- Job: lower shell of a 93 g folding quadcopter. It lands on this part, which also holds the battery.
- Datum: body centre, y to nose, z up from the ground, mm.
- Deck above: seam z 14.4; four 3.6 diameter bosses end at z 13.6, at (±11.5, ±54), for 1.7 x 5 tapping screws from below.
- Battery module, 18 g, pushed in from below: 18.4 wide, y -33 to 29.7, underside z 1.5. It needs 0.3 of extra upward travel. Its sprung catches at y -19 ±8 have faces at x ±11.3, barbs to ±11.9 and undersides at z 2.47. Finger pads, 10 wide, reach x ±16.3 and z 6.5.
- Arm roots, radius 5.5, turn about (±25.6, ±54). Folded arms come in to x ±12.3 at y 10.
- The camera, 10.4 wide at y 65.3, looks forward and down.
- Mark the propeller type: A front left and rear right, B elsewhere.
- 100,000 a year.

A 0.95 mm ABS shell, injection moulded and drawn upright, keeps the mass low. Its waist is 21.5 mm wide at the seam and tapers downward, which clears the folded arms. Around the catches it bulges to about 26 mm.

The four screw wells run on below the shell as feet, 1.5 mm tall, so the battery's underside stays off the ground. Screw heads seat at z 12.65, which leaves 4 mm of thread in the deck's bosses. Each boss enters a 0.8 mm deep recess and locates the shell.

The module slides between full-height ribs with 0.12 mm of play a side, after a 0.45 mm chamfer at the mouth. The opening at the catches ends at x ±11.4, so each barb rests on 0.5 mm of floor. Side notches up to z 7 leave the pads 0.5 mm, enough for the extra 0.3 mm of travel.

One or two raised dots beside each pivot name its propeller. Six fins stand on the tail wall.

The part in CadQuery (millimetres):

```python
"""Belly."""

import math
import cadquery as cq

WALL = 0.95
DRAFT = 1.0
RIB_DRAFT = 0.6
LEAD_IN = 0.3
BODY_CLEAR = 1.9
BODY_WELL = 3.7
WELL_OUTSIDE = 5.6
BELLY_Z = 1.5
DECK_Z = 14.4
SEAM = [(0, -73, 110), (26, -68.2, 8), (30, -46, 110), (30, 50, 90), (27, 71.2, 5)]
BILGE = [(0, -69.6, 90), (21.8, -65.6, 7), (26.5, -46, 70), (27, 50, 70), (24, 69.5, 6)]
BOTTOM = [(0, -65.4, 80), (18.3, -62.2, 5), (22.5, -46, 50), (22.5, 50, 40), (19.5, 65, 5)]
BILGE_Z = 7.0
KEEL, RECESS_Y, RECESS_CORNER = 10.75, 47.3, 4  # waist that the folded arms lie against
FIN_COUNT, FIN_PITCH, FIN_T, FIN_BAY, FIN_WALL_Y = 6, 5.8, 1.2, 20.2, -65.2
BELLY_SCREWS = [(sx * 11.5, sy * 54) for sx in (1, -1) for sy in (1, -1)]
SPIGOT = 0.8
BELLY_SCREW_Z = DECK_Z - SPIGOT - WALL
PIVOT_X, PIVOT_Y, SWEEP = 25.6, 54, 9
CORNERS = {"front right": (1, 1), "front left": (-1, 1), "rear left": (-1, -1), "rear right": (1, -1)}
ROOT_HALF = 5.5
DOT_D, DOT_HIGH, DOT_PITCH, DOTS = 1.2, 0.25, 2.2, {"A": 1, "B": 2}  # raised dots pair each propeller with its corner
OVERTRAVEL = 0.3  # the module goes in this much further than it hangs, so that its barbs always snap out
CASE_Y0 = -33
CASE_Y1 = 29.7
CASE_HALF = 9.2
BAY_PLAY = 0.12
MOUTH_LEAD = 0.45
GUIDE_X, GUIDE_Y, GUIDE_W, GUIDE_DRAFT = 5, (-30.5, -7, 26), 1.2, 0.55
LATCH_Y = -19
LATCH_W = 16
LATCH_X = CASE_HALF + 1
LATCH_T = 0.95
LATCH_LEAN = 0.15
BARB = 0.6
PAD_W = 10
PAD_Z = 6.5
LATCH_FACE = LATCH_X + LATCH_T + LATCH_LEAN
CAMERA_Y = 65.3
HOLDER = 10.4
CAMERA_GAP = HOLDER / 2 + 0.4


def tan(angle):
    return math.tan(math.radians(angle))


def outline(corners, inset=0.0, z=0.0):
    """A face inside anticlockwise corners (x, y, radius), drawn in by inset."""
    points, arcs = [cq.Vector(x, y, z) for x, y, _ in corners], []
    for k, point in enumerate(points):
        come, go = (point - points[k - 1]).normalized(), (points[(k + 1) % len(points)] - point).normalized()
        turn = math.atan2(come.cross(go).z, come.dot(go))
        side, inward = math.copysign(1, turn), cq.Vector(0, 0, 1).cross(come + go).normalized()
        point = point + inward * (inset / math.cos(turn / 2))
        radius = max(corners[k][2] - side * inset, min(corners[k][2], 0.3))
        reach = radius * math.tan(abs(turn) / 2)
        arcs.append((point - come * reach, point + inward * (side * radius * (1 / math.cos(turn / 2) - 1)), point + go * reach))
    edges = []
    for arc, following in zip(arcs, arcs[1:] + arcs[:1]):
        if (arc[0] - arc[2]).Length > 1e-6:
            edges.append(cq.Edge.makeThreePointArc(*arc))
        edges.append(cq.Edge.makeLine(arc[2], following[0]))
    return cq.Face.makeFromWires(cq.Wire.assembleEdges(edges))


def both_sides(half):
    return half + [(-x, y, r) for x, y, r in reversed(half) if x]


def lofted(faces, ruled=False):
    return cq.Solid.makeLoft([face.outerWire() for face in faces], ruled)


def hull(*levels):
    """A smooth body through levels (half plan, inset, z)."""
    return lofted([outline(both_sides(half), inset, z) for half, inset, z in levels])


def prism(corners, z0, z1, draft=0.0, inset=0.0):
    """The outline at z0, narrowing by its draft toward z1."""
    if not draft:
        return cq.Solid.extrudeLinear(outline(corners, inset, z0), cq.Vector(0, 0, z1 - z0))
    return lofted([outline(corners, inset, z0), outline(corners, inset + abs(z1 - z0) * tan(draft), z1)], True)


def block(xs, ys, z0, z1, draft=0.0, radius=0):
    (x0, x1), (y0, y1) = sorted(xs), sorted(ys)
    return prism([(x0, y0, radius), (x1, y0, radius), (x1, y1, radius), (x0, y1, radius)], z0, z1, draft)


def about(middle, width):
    return middle - width / 2, middle + width / 2


def post(at, d, z0, z1, draft=0.0):
    """A boss or core pin of diameter d at z0, narrowing by its draft toward z1."""
    base, way, high = cq.Vector(*at, z0), cq.Vector(0, 0, math.copysign(1, z1 - z0)), abs(z1 - z0)
    if not draft:
        return cq.Solid.makeCylinder(d / 2, high, base, way)
    return cq.Solid.makeCone(d / 2, d / 2 - high * tan(draft), high, base, way)


def bore(at, d, z0, z1, draft=0.0, lead=LEAD_IN):
    """A hole with a lead-in chamfer at its mouth, z0."""
    mouth = post(at, d + 2 * lead, z0, z0 + math.copysign(lead + 0.1, z1 - z0), 45)
    return cq.Workplane(obj=post(at, d, z0, z1, draft)).union(mouth)


def hand(name):
    """Propeller A turns clockwise, B anticlockwise."""
    return "A" if math.prod(CORNERS[name]) < 0 else "B"


def waist(side, grow):
    """What the belly leaves free on one side: the waist and the swing of both arm roots."""
    clear = ROOT_HALF + 0.9
    inner, back = PIVOT_X - clear - 0.6, lambda x: PIVOT_Y + clear + (x - PIVOT_X) * tan(SWEEP)
    front = [(45, back(45), 0), (inner, back(inner), 5), (inner - 0.8, RECESS_Y, 2), (KEEL, RECESS_Y, RECESS_CORNER)]
    corners = [(x, -y, r) for x, y, r in reversed(front)] + front
    return prism([(side * x, y, r) for x, y, r in corners[::side]], 0, DECK_Z + 1, DRAFT, -grow - DECK_Z * tan(DRAFT))


def latch_bay(depth):
    """The waist's bulge round the battery's latches."""
    return block(about(0, 2 * (LATCH_FACE + BARB + 0.1 + WALL - depth)), about(LATCH_Y, LATCH_W + 0.8 + 2 * (WALL - depth)), BELLY_Z + depth, DECK_Z + 0.1 * depth, -DRAFT, 0.3 + WALL - depth)


def belly_hull(depth=0.0):
    return hull((BOTTOM, depth * 0.55, BELLY_Z + depth), (BILGE, depth * 0.9, BILGE_Z + 0.5 * depth), (SEAM, depth * 1.05, DECK_Z + 0.1 * depth))


def belly_body(depth=0.0):
    """The belly's skin without its fins, or the room that lies depth inside it."""
    fin_bay = block(about(0, 2 * (FIN_BAY + depth)), (-90, FIN_WALL_Y + depth), DECK_Z + 1, 0, -2 * DRAFT)
    return (
        cq.Workplane(obj=belly_hull(depth))
        .cut(waist(1, depth))
        .cut(waist(-1, depth))
        .cut(fin_bay)
        .union(latch_bay(depth))
    )


def camera_notch():
    """The camera looks down through it."""
    return block(about(0, 2 * CAMERA_GAP - 0.2), (CAMERA_Y, 80), 9.5, DECK_Z + 1, -DRAFT)


def finger_notch():
    return block((-20, 20), about(LATCH_Y, PAD_W + 0.7), PAD_Z + OVERTRAVEL + 0.2, 0, -DRAFT)


def make_belly():
    floor = BELLY_Z + WALL
    belly, skin = belly_body(), belly_hull()
    for k in range(FIN_COUNT):
        fin = block(about((k - (FIN_COUNT - 1) / 2) * FIN_PITCH, FIN_T), (-80, FIN_WALL_Y + 0.8), DECK_Z, 0, RIB_DRAFT)
        belly = belly.union(cq.Workplane(obj=fin).intersect(skin))
    belly = belly.cut(belly_body(WALL))

    # Screw wells, which stand out below as feet
    for at in BELLY_SCREWS:
        belly = (
            belly.union(post(at, WELL_OUTSIDE, DECK_Z, floor - WALL / 2, -RIB_DRAFT))
            .union(post(at, WELL_OUTSIDE + 0.3, BELLY_Z + 0.1, 0, DRAFT))
            .cut(post(at, BODY_WELL, BELLY_SCREW_Z, 0, -RIB_DRAFT))
            .cut(post(at, BODY_CLEAR, 0, DECK_Z))
            .cut(bore(at, BODY_WELL + 0.1, DECK_Z, DECK_Z - SPIGOT))
        )

    # Battery bay: end walls, guide ribs over its whole height, a mouth with a lead-in, and the ledges that the barbs rest on
    half, top = CASE_HALF + BAY_PLAY, DECK_Z - 0.2
    for y, out in ((CASE_Y0 - BAY_PLAY, -1), (CASE_Y1 + BAY_PLAY, 1)):
        belly = belly.union(block(about(0, 2 * KEEL - WALL - 0.3), (y + out * 0.3, y + out * (0.3 + WALL)), top, floor - WALL / 2, -RIB_DRAFT))
        for s in (1, -1):
            belly = belly.union(block(about(s * GUIDE_X, GUIDE_W), (y, y + out * 0.7), floor, top, GUIDE_DRAFT))
    for s in (1, -1):
        for y in GUIDE_Y:
            belly = belly.union(block((s * half, s * (KEEL - WALL / 2)), about(y, GUIDE_W), floor, top, GUIDE_DRAFT))
    for xs, ys, radius in (
        (about(0, 2 * half), (CASE_Y0 - BAY_PLAY, CASE_Y1 + BAY_PLAY), 1.2),
        (about(0, 2 * (LATCH_FACE + 0.1)), about(LATCH_Y, LATCH_W + 0.6), 0),
    ):
        belly = belly.cut(block(xs, ys, 0, floor + 0.1, radius=radius))
        belly = belly.cut(block(xs, ys, BELLY_Z + MOUTH_LEAD, BELLY_Z - 0.1, -45, radius))

    # One dot beside the pivots that take propeller A, two for B
    for name, (sx, sy) in CORNERS.items():
        for k in range(DOTS[hand(name)]):
            belly = belly.union(post((sx * (16 - k * DOT_PITCH), sy * 59.5), DOT_D, BELLY_Z, BELLY_Z - DOT_HIGH, 20))

    return belly.cut(finger_notch()).cut(camera_notch())


result = make_belly()
```
